Two rotor blades pull against each other through one shaft, and you are to design it. At top speed each blade pulls outwards with 4.5 kN.

From the middle of the rotor hub, the same both ways:
- a rubber damper, bore 10, from 18.5 to 26.5 mm; the shaft rocks slightly in it
- a shim, then a radial bearing of bore 10 from 27.5 to 33.5 mm
- a thrust bearing, bore 10, from 52 to 61 mm, which takes the pull
- a 3 mm ring, then an end cap with a 10 mm bore from 64 to 70 mm. The cap's end plate is 3 mm thick with a 6.6 mm hole.

The cap has to hold the whole pull and be removable for bearing changes. The blades change pitch on these bearings once every turn, so the seats must not wear. Forty a year.

Every seat has a 10 mm bore, so a plain shaft without steps does the job, and there is no shoulder to start a crack. I cut it from hardened and ground h6 shafting, 140 mm long. The bearing seats come finished and the hard skin resists fretting.

The ends have to hold the caps. An M6 thread, 15 mm deep, goes into each end, where the core of this shafting is soft enough to tap. Around the thread the steel left is π/4 × (10² − 6²) = 50 mm², so 4.5 kN makes 90 MPa. The screw itself sees about 4,500/20 = 225 MPa, well within a class 12.9 screw. It is all that keeps a blade on, and the pitch changes work at it every turn, so it goes in with medium threadlocker, both threads wiped free of oil first. A hand key still undoes it for a bearing change.

Both ends have a 0.5 mm chamfer, so dampers and bearings start on without being cut. The shaft is left bright and oiled against rust.

The part in CadQuery (millimetres):

```python
"""Spindle."""

import cadquery as cq

LEAD_IN = 0.5
PITCH = {2: 0.4, 2.5: 0.45, 3: 0.5, 4: 0.7, 5: 0.8, 6: 1}  # ISO 261 coarse
SPINDLE_D = 10
SPINDLE_END = 70


def blind_thread(body, face, size, depth):
    """A tapped hole, drilled three pitches deeper."""
    pitch = PITCH[size]
    return body.faces(face).workplane().cboreHole(size - pitch, size, depth, depth + 3 * pitch)


def make_spindle():
    spindle = (
        cq.Workplane("XY")
        .circle(SPINDLE_D / 2)
        .extrude(SPINDLE_END, both=True)
        .faces("<Z or >Z")
        .chamfer(LEAD_IN)
    )
    for end in (">Z", "<Z"):
        spindle = blind_thread(spindle, end, 6, 15)
    return spindle


result = make_spindle()
```
